Needed: the driven pulley of a robot's vertical axis, fixed under a rotating ball screw nut.

Datum is the nut's lower end face, measured downward.
- The nut's nose is 35 mm across, with six M3 threads on a 28 mm circle.
- A 20 mm quill slides and turns through the middle.
- HTD 5M belt, 9 mm wide, from 1 to 10 mm. 30 teeth.
- A fixed plate lies 2.5 mm above the datum. Another pulley starts at 12.5 mm.
- The belt is guided at both edges. A separate guide disc covers the lower one: it has a 37.94 mm spigot, 3.5 mm long, with a 1 mm floor, and shares the pulley's screws. It reaches 11.5 mm.
- Belt pull is up to 60 N, at 3,300 rpm with quick reversals.
- Enclosed and dry. The yearly need is 1,000.

Torque is small, 60 N × 23.9 mm = 1.4 N m, so 6061 is strong enough and keeps the reversing mass down. The body is turned in one piece, then its 30 teeth are milled from the lower end. That end must be open for the cutter, which is why the lower guide is a separate disc.

The upper flange is 50 mm across and 1.5 mm thick, 1 mm below the fixed plate. A 35 mm recess in it fits the nut's nose and centres the pulley there. The teeth are 10.5 mm long, which gives the belt 1.5 mm of play.

A 7 mm thick floor takes six M3 screws, whose friction carries the torque without a key. Its 21 mm hole clears the quill by 0.5 mm all round. Below it, a 38 mm recess, 3.5 mm deep, receives the guide disc. This still leaves 2.1 mm of metal behind the tooth grooves.

The part in CadQuery (millimetres):

```python
"""Screw nut pulley, drawn upside down: z = 0 is the nut's lower end face, and z counts downward."""

import math
import cadquery as cq

QUILL_D = 20

# A pulley for HTD belts of that width.
pitch, teeth, width, spare = 5, 30, 9, 1.5
tall = width + spare
pitch_r = pitch * teeth / (2 * math.pi)
r = round(pitch_r - 0.57, 2)
# ISO 13050, type H: depth, radius of the bottom, lean of each flank, and radius of the tips.
deep, bottom, lean, tip = 2.16, 1.56, 7, 0.48

NUT_NOSE = 35
NUT_NOSE_CIRCLE = 28
CLEARANCE = 3.4  # M3


def polar(r, angle):
    return r * math.cos(math.radians(angle)), r * math.sin(math.radians(angle))


RIM_T = 1.5
HEAD_ROOM = 3.5
NOSE_PILOT_R = NUT_NOSE / 2
QUILL_ROOM_R = QUILL_D / 2 + 0.5
BELT_FLANGE_PILOT = 19

over, edge = 1.7, 0.2
heads = tall - HEAD_ROOM

outside = [(r + over, -RIM_T), (r + over, 0), (r, 0), (r, tall - edge), (r - edge, tall)]
# From the ball nut's face on: the quill's way, and the room for the screws' heads.
inside = [
    (NOSE_PILOT_R, -RIM_T),
    (NOSE_PILOT_R, 0),
    (QUILL_ROOM_R, 0),
    (QUILL_ROOM_R, heads),
    (BELT_FLANGE_PILOT, heads),
    (BELT_FLANGE_PILOT, tall),
]


def groove_points():
    """Tip, flank, bottom, flank and tip of the groove that lies on +x."""
    centre = cq.Vector(r - deep + bottom, 0)
    along, across = cq.Vector(*polar(1, lean)), cq.Vector(*polar(1, lean + 90))
    foot = centre + across * (bottom + tip)
    corner = foot + along * (math.sqrt((r - tip) ** 2 - foot.dot(across) ** 2) - foot.dot(along))
    rim = corner.normalized()
    half = [corner + way * tip for way in (rim, (rim - across).normalized(), across * -1)]
    half.append(centre + across * bottom)
    half = [(p.x, p.y) for p in half]
    return [*half, (r - deep, 0), *((x, -y) for x, y in half[::-1])]


p = groove_points()
start, end = p[0], p[-1]
groove = (
    cq.Workplane("XY")
    .moveTo(*start)
    .threePointArc(p[1], p[2])
    .lineTo(*p[3])
    .threePointArc(p[4], p[5])
    .lineTo(*p[6])
    .threePointArc(p[7], end)
    .lineTo(end[0] * 1.1, end[1] * 1.1)
    .lineTo(start[0] * 1.1, start[1] * 1.1)
    .close()
    .extrude(tall)
    .val()
)
grooves = cq.Workplane("XY").polarArray(0, 0, 360, teeth).eachpoint(lambda loc: groove.moved(loc))

screws = (
    cq.Workplane("XY")
    .polarArray(NUT_NOSE_CIRCLE / 2, 0, 360, 6)
    .circle(CLEARANCE / 2)
    .extrude(heads)
)

pulley = (
    cq.Workplane("XZ")
    .polyline([*outside, *inside[::-1]])
    .close()
    .revolve(360, (0, 0, 0), (0, 1, 0))
    .cut(grooves)
    .cut(screws)
)

result = pulley
```
